Please design the piece that keeps the battery from sliding sideways in our outdoor tracked robot. The battery is a box 215 mm long, 300 mm wide and 165 mm high, and weighs 13 kg. It is lowered in from above.

Datum is the hull floor under the battery's middle. The floor is 3 mm S235, painted after all welding is done. A foam pad, 190 × 290 mm and 7 mm thick when squeezed, goes between your piece and the battery. Cross members stand 109.5 mm ahead of and behind the middle, and they take the lengthwise loads. Allow the battery about 2 mm of play on each side.

Shocks reach 3 g, so one side sees 380 N. Some water may reach the floor and must be able to run off. We build 150 robots a year.

The battery needs two low side walls at a fixed distance, and a flat bed for its pad. One folded channel gives both, with no joint between them. I use 2 mm S235, laser-cut and folded twice: it welds straight to the floor and is painted with the hull.

- Inside width is 304 mm, for 300 of battery and 2 mm of play a side.
- The walls stand 20 mm high. The battery's underside lies 2 + 7 = 9 mm up, so they overlap it by 11 mm.
- The full 380 N at the top of one wall gives 380 × 18 / (195 × 2² / 6) = 53 MPa, well inside S235.
- Length is 195 mm. That leaves 12 mm to each cross member, and the open ends let water out.

The inside bend radius is 2 mm, so the bed stays flat over 300 mm and the 290 mm pad lies clear of the bends.

CAD program (CadQuery, mm):

```python
"""Battery tray."""

import cadquery as cq

SHEET_T = 2
BATTERY = (215, 300, 165)
TRAY_H = 20
BATTERY_PLAY = 2

y = BATTERY[1] / 2 + BATTERY_PLAY + SHEET_T
width = BATTERY[0] - 20

inside = (
    cq.Workplane("XY", origin=(0, 0, SHEET_T))
    .box(width, 2 * (y - SHEET_T), TRAY_H, centered=(True, True, False))
    .edges("|X and <Z")
    .fillet(SHEET_T)
)
tray = (
    cq.Workplane("XY")
    .box(width, 2 * y, TRAY_H, centered=(True, True, False))
    .edges("|X and <Z")
    .fillet(2 * SHEET_T)
    .cut(inside)
)

result = tray
```
